A pair of doors closes the cupboard of a hospital cart, whose steel front panel has an opening 240 mm wide and 330 mm high; 60 doors are needed a year, wiped daily with disinfectant. Measured from the middle of the opening and the panel's face, each door turns through 90° on 3 mm pins 140 mm to the side and 12.5 mm in front of the panel, in hinge blocks 20 mm high at 165 mm above and below the middle, which reach from 130 to 143 mm sideways and 15.5 mm forward. A 30 mm post stands in front, 168 mm to the side and 42 mm ahead of the panel, the handle has M4 threads 96 mm apart, and the door should stay shut until pulled with 10 to 20 N.

Sixty doors a year do not justify a mould, so each is milled from ABS sheet, 146.5 x 374 x 16 mm. It is symmetrical about mid-height: turned over, the right door is the left one.

- A pocket from behind leaves a 5 mm front skin and a stiff rim.
- The back corner beyond the pin sweeps a radius of √(7² + 8.5²) = 11.0 mm, and the panel is 12.5 mm away. Open at 90°, the door ends 147.5 mm out, 5.5 mm short of the post.
- The meeting edge stands 0.5 mm off the middle. Its back corner comes within 0.24 mm of it while swinging, so the pair never touch.
- Notches 20.6 mm high take the hinge blocks, and the pins press in from top and bottom.
- Two 5 mm magnets sit in holes 4 mm deep and reach across to the steel. I expect about 14 N; to be tested.

CAD program (CadQuery, mm):

```python
"""Door. The right door; turned over, the left one.

x and z count from the middle of the opening; y runs backward, and the panel's face is at y = 42."""

import cadquery as cq

CLEAR = {2: 2.4, 3: 3.4, 4: 4.5, 5: 5.5, 6: 6.6, 8: 9, 12: 13}  # ISO 273
SIDES = (-1, 1)
FRONT_Y = 42
DOOR_W = 147
DOOR_H = 374
DOOR_Y = (22, 38)
DOOR_GAP = 0.5
DOOR_R = 12
DOOR_EDGE = 4
DOOR_PIVOT = (140, 29.5)
HINGES_Z = (-165, 165)
HINGE_H = 20
HINGE_X = (130, 144)
MAGNETS, MAGNET_D, MAGNET_H = [(14, -176), (14, 176)], 5, 8  # a door opens at about 14 N
HANDLE_X = 20.5
HANDLE_CENTRES = 96

y0, y1 = DOOR_Y


def block(x, z, depth):
    """A block over the spans x and z, from the door's back face forward."""
    return (
        cq.Workplane("XZ", origin=(0, y1, 0))
        .center((x[0] + x[1]) / 2, (z[0] + z[1]) / 2)
        .rect(x[1] - x[0], z[1] - z[0])
        .extrude(depth)
    )


def drill(points, d, depth):
    """Round tools at points (x, z), from the door's back face forward."""
    return cq.Workplane("XZ", origin=(0, y1, 0)).pushPoints(points).circle(d / 2).extrude(depth)


door = (
    block((DOOR_GAP, DOOR_W), (-DOOR_H / 2, DOOR_H / 2), y1 - y0)
    .edges("|Y and >X")
    .fillet(DOOR_R)
    .faces("<Y")
    .edges("not <X")
    .fillet(DOOR_EDGE)
)

pocket = block((32, DOOR_W - 24), (20 - DOOR_H / 2, DOOR_H / 2 - 20), y1 - y0 - 5)
door = door.cut(pocket.edges("|Y").fillet(12))

for z in HINGES_Z:
    recess = block(
        (HINGE_X[0] - 3, DOOR_W + 5),
        (z - HINGE_H / 2 - 0.3, z + HINGE_H / 2 + 0.3),
        y1 - y0 - DOOR_EDGE,
    )
    door = door.cut(recess.edges("|Y and <X").fillet(3.5))

for s in SIDES:
    pivot = cq.Workplane("XY", origin=(*DOOR_PIVOT, s * DOOR_H / 2)).circle(2.95 / 2).extrude(-s * 14)
    door = door.cut(pivot)

door = door.cut(drill([(HANDLE_X, s * HANDLE_CENTRES / 2) for s in SIDES], CLEAR[4], y1 - y0))
door = door.cut(drill(MAGNETS, MAGNET_D + 0.1, MAGNET_H - FRONT_Y + y1))

result = door
```
